Dust and dropped screws must be kept off the rails of an 834 mm long linear module while its carriage runs underneath; 200 covers a year are needed. Take heights from the module's underside and lengths from the inner face of the near end plate. Two supports, 65 mm wide with tops at 71.5 mm, stand at 54 to 84 mm and at 812 to 834 mm, with M4 threads 19 mm either side of the middle at 61 and 827 mm. The carriage's top lies at 69 mm out to 31.5 mm from the middle, then at 64 mm out to 48 mm, where its ears rise. A plate bolted across the ears passes over at 78 mm. It carries only its own weight, and comes off for service.

The cover hangs free for 728 mm between its supports, with a carriage just below, so a flat strip would sag too easily. An extruded 6063-T6 section puts the stiffness where there is room. The top is 2.5 mm thick and 92 mm wide, with edges that slope down to short lips. Two ribs, 3.5 mm wide, run the full length.

Ribs and lips reach down to 66 mm, into the carriage's lower strips, and keep 2 mm from its floor and sides. The ribs also straddle the supports with 1 mm of play each side, which centres the cover before its screws go in. The outside top is at 74 mm, 4 mm under the passing plate.

It is sawn to 833 mm, which leaves 0.5 mm at each end plate. Four 4.5 mm holes, drilled in a jig, are the only other work before anodising.

CAD program (build123d, mm):

```python
"""X cover. Heights z count from the module's underside; the inner face of the near end plate lies at y = 10."""

from typing import NamedTuple
from build123d import *

WIDTH = 120
LENGTH = {"X": 850, "guide": 850, "Y": 650, "Z": 490}
MOTOR_PLATE_T = 10
END_PLATE_T = 6
COVER_TOP, COVER_T, COVER_FLAT, COVER_X, COVER_EDGE_Z, COVER_LIP_Z, COVER_PLAY = 74, 2.5, 36, 46, 70.5, 66, 0.5
RIB_X = 33.5
RIB_W = 3.5
COVER_SCREW_X, COVER_SCREW_IN = 19, 7
CARRIAGE_L = 130
COUPLING_BAY = 64
FIXED_L = 30
FLOATING_L = 22
BUFFER_L = 12
SPAN = 540
RAM_GAP = 5
BEAM_X = 338
THREAD_PITCH = {3: 0.5, 4: 0.7, 5: 0.8, 6: 1, 10: 1}
CLEARANCE = {3: 3.4, 4: 4.5, 5: 5.5, 6: 6.6}
COUNTERBORE = {4: 8, 5: 10, 6: 11}
COUNTERSINK, REAM_BEVEL = {3: 6.8, 4: 9}, 0.3
TOWER_TOP = COVER_TOP - COVER_T
Y_REACH = SPAN // 2 - WIDTH - RAM_GAP  # half the travel of another module, Y; the X cover doesn't depend on it
FIXED_Y = {m: COUPLING_BAY for m in LENGTH} | {"Y": BEAM_X - Y_REACH - CARRIAGE_L // 2 - BUFFER_L - FIXED_L}
FLOATING_Y = {m: length - END_PLATE_T - FLOATING_L for m, length in LENGTH.items()} | {"Y": BEAM_X + Y_REACH + CARRIAGE_L // 2 + BUFFER_L}
SIDES = (-1, 1)
BACK = (0, 1, 0)
UP = (0, 0, 1)
HANGING = (Align.CENTER, Align.CENTER, Align.MAX)


class Holes(NamedTuple):
    """A pattern of like holes: their mouths, and the way that their face looks."""
    kind: str  # drill, tap, ream, counterbore or countersink
    size: float  # the diameter, or the screw's size for tap, counterbore and countersink
    depth: float
    face: tuple
    mouths: list
    through: bool = True
    sink: float = 0


def facing(point, way):
    return Plane(origin=point, z_dir=way).location


def section_at(y):
    """The plane across a module at y; its normal points to -y."""
    return Plane.XZ.offset(-y)


def rounded(corners):
    """A face through corners (x, y) or (x, y, radius)."""
    with BuildSketch(mode=Mode.PRIVATE) as sketch:
        Polygon(*[c[:2] for c in corners], align=None)
        for x, y, radius in (c for c in corners if len(c) == 3):
            fillet(sketch.vertices().sort_by_distance((x, y, 0))[0], radius)
    return sketch.sketch


def both_halves(half, middle=()):
    return [*half, *middle, *[(-c[0], *c[1:]) for c in reversed(half)]]


def cut_holes(patterns):
    for h in patterns.values():
        with Locations(*[facing(mouth, h.face) for mouth in h.mouths]):
            d = CLEARANCE[h.size] if h.kind.startswith("counter") else h.size
            Cylinder(d / 2, h.depth, align=HANGING, mode=Mode.SUBTRACT)
            if h.kind == "counterbore":
                Cylinder(COUNTERBORE[h.size] / 2, h.sink, align=HANGING, mode=Mode.SUBTRACT)
            if h.kind == "countersink":
                Cone(d / 2, COUNTERSINK[h.size] / 2, (COUNTERSINK[h.size] - d) / 2, align=HANGING, mode=Mode.SUBTRACT)
            if h.kind == "ream":
                Cone(d / 2, d / 2 + REAM_BEVEL, REAM_BEVEL, align=HANGING, mode=Mode.SUBTRACT)
            if h.kind in ("tap", "ream") and not h.through:
                Cylinder(pilot(h)[0] / 2, pilot(h)[1], align=HANGING, mode=Mode.SUBTRACT)


def pilot(h):
    """Diameter and depth of the drilled hole that a tap or reamer follows."""
    if h.kind == "tap":
        return h.size - THREAD_PITCH[h.size], h.depth + 2 * THREAD_PITCH[h.size]
    return round(h.size) - 0.2, h.depth + 1


def cover_section():
    inside = COVER_X - COVER_T
    return rounded(both_halves([(RIB_X, TOWER_TOP, 0.4), (RIB_X, COVER_LIP_Z, 0.5), (RIB_X + RIB_W, COVER_LIP_Z, 0.5), (RIB_X + RIB_W, TOWER_TOP - 0.5, 0.5),
                                (inside, COVER_EDGE_Z - 1.8, 0.5), (inside, COVER_LIP_Z, 0.5),
                                (COVER_X, COVER_LIP_Z, 0.5), (COVER_X, COVER_EDGE_Z, 2), (COVER_FLAT, COVER_TOP, 10)]))


def cover_ends(module):
    return MOTOR_PLATE_T + COVER_PLAY, LENGTH[module] - END_PLATE_T - COVER_PLAY


def cover_holes(module):
    rows = FIXED_Y[module] + COVER_SCREW_IN, FLOATING_Y[module] + FLOATING_L - COVER_SCREW_IN
    return {"cover": Holes("drill", CLEARANCE[4], COVER_T, UP, [(s * COVER_SCREW_X, y, COVER_TOP) for y in rows for s in SIDES])}


module = "X"

start, end = cover_ends(module)
with BuildPart() as cover:
    with BuildSketch(section_at(start)):
        add(cover_section())
    extrude(amount=end - start, dir=BACK)
    cut_holes(cover_holes(module))

result = cover.part
```
